We need 2,000 a year of the main deck of a small quadcopter. It clamps four arms from above and carries the electronics. Coordinates are (x, y) in mm from the centreline, with y towards the tail.

Eleven M3 screws come from below and must tighten without a tool on top: (±15.25, -26.25), (±15.25, 4.25), (±25.1, -28.7), (±24.3, 14.3), (±10, 74.5), (0, 86.5). The first four carry on up through the circuit boards. Six posts stand on top, each held by an M3 screw from below: (±15, -41), (±15, 19), (±12.8, 67.5). A 33.5 mm square transmitter sits at y 43.5, with M2 screws from below at (±12.75, 30.75) and (±12.75, 56.25); it runs hot underneath. A receiver's lead comes up near (0, 67).

Each arm levers up on the outer edge with 70 N, about 7 mm outside its outer screw. Conductive dust isn't allowed in our shop.

Eleven screws need threads that stay put, so their holes are 4.2 mm and take press nuts; the laminate itself would not hold a thread. Post screws pass through 3.2 mm holes and transmitter screws through 2.2 mm ones.

The sheet is 2.5 mm phenolic laminate, which we can rout without conductive dust. At an outer arm screw, 70 N × 7 mm = 490 N mm acts on at least 13 mm of sheet beside the hole, about 36 MPa. Ears carry the clamp out to 33 mm from the centreline. Behind them the deck narrows to 33 mm, about as wide as the transmitter, and it ends just behind the last screw.

A 16 mm wide window under the transmitter lets air reach its hot face and stays between its four screws. A second window, 8 × 11 mm, passes the receiver's lead. The outline's upper edge has a 0.4 mm chamfer, where wires may rub. The receiver's lead can rub on the second window, where a sharp edge could cut its insulation, so that window's edges are broken by 0.4 mm too, above and below. The first window passes only air and stays plain.

The model, in build123d:

```python
"""Middle plate."""

import math
from build123d import *

FRONT_MOTOR, FRONT_SWEEP = (97.5, -55), -20  # right-hand motor, and its arm's angle from +x
REAR_MOTOR, REAR_SWEEP = (84, 83), 49
PLATE_T = 2.5
POST_X, FRONT_POST_Y, MID_POST_Y = 15, -41, 19
REAR_POST = (12.8, 67.5)
STACK_Y, STACK_PITCH = (FRONT_POST_Y + MID_POST_Y) / 2, 30.5  # standard 30.5 mm flight stack
M2_CLEAR = 2.2
M3_CLEAR = 3.2
EDGE = 0.4  # chamfer on the routed plates
FRONT_BOLT, REAR_BOLT = -77, -91  # outer root bolt, along the arm
ROOT_EARS = [(28.5, -37, 2), (33.8, -24, 2.5), (24.5, -19, 4), (24.5, 0, 6), (33.6, 13.2, 2), (28.4, 20.6, 2)]
MIDDLE_OUTLINE = [(19, -45, 3), (19, -37.5, 2.5), *ROOT_EARS, (16.5, 24, 4), (16.5, 79, 4), (11, 91.5, 3)]
MIDDLE_WINDOWS = [[(4, 31, 2), (8, 35, 2), (8, 51, 2), (4, 55, 2)], [(4, 63, 2), (4, 74, 2)]]  # air for the transmitter, way for the receiver's lead
PRESS_NUT_HOLE = 4.2
TRAY_SIDE_SCREW = (10, 74.5)
TRAY_TAIL_SCREW = (0, 86.5)
VTX_Y = 43.5
VTX_PITCH = 25.5


def both(points):
    """Each point, and its twin on the left."""
    return [(side * p[0], *p[1:]) for p in points for side in (-1, 1)]


def whole(half):
    """All corners of an outline that is symmetric about the y axis."""
    return [*half, *[(-x, y, r) for x, y, r in reversed(half) if x]]


def anticlockwise(corners):
    return corners if sum(a[0] * b[1] - a[1] * b[0] for a, b in zip(corners, corners[1:] + corners[:1])) > 0 else corners[::-1]


def legs(corners):
    """Each corner, the directions to its neighbours, half the angle between them, and its radius."""
    points = [Vector(x, y) for x, y, _ in corners]
    for k, corner in enumerate(points):
        back, ahead = ((points[(k + step) % len(points)] - corner).normalized() for step in (-1, 1))
        yield corner, back, ahead, math.radians(back.get_angle(ahead)) / 2, corners[k][2]


def outline(corners, plane=Plane.XY):
    """A flat face through corners (x, y, radius), each rounded by its radius."""
    bends = [(corner + back * (radius / math.tan(half)), corner + (back + ahead).normalized() * (radius / math.sin(half) - radius), corner + ahead * (radius / math.tan(half)))
             for corner, back, ahead, half, radius in legs(anticlockwise(corners))]
    edges = []
    for (start, middle, end), following in zip(bends, bends[1:] + bends[:1]):
        if (end - start).length > 1e-6:
            edges.append(Edge.make_three_point_arc(start, middle, end))
        edges.append(Edge.make_line(end, following[0]))
    return plane.from_local_coords(Face(Wire(edges)))


def flat(place):
    return place.position.X, place.position.Y


FRONT_ARM, REAR_ARM = Pos(*FRONT_MOTOR) * Rot(Z=FRONT_SWEEP), Pos(*REAR_MOTOR) * Rot(Z=REAR_SWEEP)
STACK_CORNERS = both([(STACK_PITCH / 2, -STACK_PITCH / 2), (STACK_PITCH / 2, STACK_PITCH / 2)])
STACK_HOLES = [(x, STACK_Y + y) for x, y in STACK_CORNERS]
ROOT_HOLES = both([flat(FRONT_ARM * Pos(FRONT_BOLT, 0)), flat(REAR_ARM * Pos(REAR_BOLT, 0))])
POSTS = both([(POST_X, FRONT_POST_Y), (POST_X, MID_POST_Y), REAR_POST])
VTX_CORNERS = both([(VTX_PITCH / 2, -VTX_PITCH / 2), (VTX_PITCH / 2, VTX_PITCH / 2)])
VTX_HOLES = [(x, VTX_Y + y) for x, y in VTX_CORNERS]
TRAY_HOLES = [*both([TRAY_SIDE_SCREW]), TRAY_TAIL_SCREW]
NUT_HOLES = STACK_HOLES + ROOT_HOLES + TRAY_HOLES


def break_edges(plate, levels):
    """Chamfers the outline of a routed plate on its top face (-1) or underside (0)."""
    return chamfer([edge for level in levels for edge in plate.faces().filter_by(Plane.XY).sort_by(Axis.Z)[level].outer_wire().edges()], EDGE)


with BuildPart() as plate:
    extrude(outline(whole(MIDDLE_OUTLINE)), PLATE_T)
    break_edges(plate, (-1,))
    for window in MIDDLE_WINDOWS:
        extrude(outline(whole(window)), PLATE_T, mode=Mode.SUBTRACT)
    # The receiver's lead may rub on the rearmost window, so both its rims are broken
    rims = [max(face.inner_wires(), key=lambda wire: wire.bounding_box().max.Y) for face in plate.faces().filter_by(Plane.XY)]
    chamfer([edge for rim in rims for edge in rim.edges()], EDGE)
    with Locations(*NUT_HOLES):
        Hole(PRESS_NUT_HOLE / 2)
    with Locations(*POSTS):
        Hole(M3_CLEAR / 2)
    with Locations(*VTX_HOLES):
        Hole(M2_CLEAR / 2)

result = plate.part
```
